A robot's drive wheel rides on a 38 mm thick aluminium arm that swings about 10 degrees on a fixed steel pin, 12 mm in diameter. Design the bearing that goes into each end of the arm's reamed 16 mm through hole. The pin is held in a fork whose cheeks stand 40.2 mm apart, with the arm midway between them, so 1.1 mm is free beside each arm face. Each bearing sees up to about 800 N radially, plus side thrust against the cheek when the robot turns. The room is dry and indoors, and the joint is greased only at assembly. We need 480 a year.

The movement is slow and small but the load is steady, so a plain bush is enough. I turn it from phosphor bronze, with bore and outside cut in one chucking so that they run true.

The body is 16.04 mm, a 0.04 mm press in the 16 mm hole, and its last 0.5 mm tapers to 15 mm to start it straight. The bore is 12.06 mm, because the press closes it slightly and the pin must still turn.

A flange 22 mm across and 1 mm thick takes the side thrust and keeps the aluminium off the cheek. It leaves 0.1 mm of play on each side. Overall length is 15 mm, so 14 mm enters the arm and two bushes leave 10 mm between them. The pressure is 800 N/(12 × 15 mm) = 4.4 N/mm², modest for bronze.

The model, in FreeCAD:

```python
"""Pivot bush."""

import FreeCAD as App
import Part
from FreeCAD import Vector

PIVOT_D, BUSH_D, BUSH_L, BUSH_FLANGE = 12, 16, 15, 1


def turned(profile):
    """A body of revolution about z from (diameter, z) corners."""
    points = [Vector(d / 2, 0, z) for d, z in profile]
    half = Part.Face(Part.makePolygon(points + points[:1]))
    return half.revolve(Vector(0, 0, 0), Vector(0, 0, 1), 360)


PIVOT_BUSH = [(PIVOT_D + 0.06, 0), (BUSH_D + 6, 0), (BUSH_D + 6, BUSH_FLANGE), (BUSH_D + 0.04, BUSH_FLANGE), (BUSH_D + 0.04, BUSH_L - 0.5), (BUSH_D - 1, BUSH_L), (PIVOT_D + 0.06, BUSH_L)]

bush = turned(PIVOT_BUSH)

result = bush
Part.show(result)
```
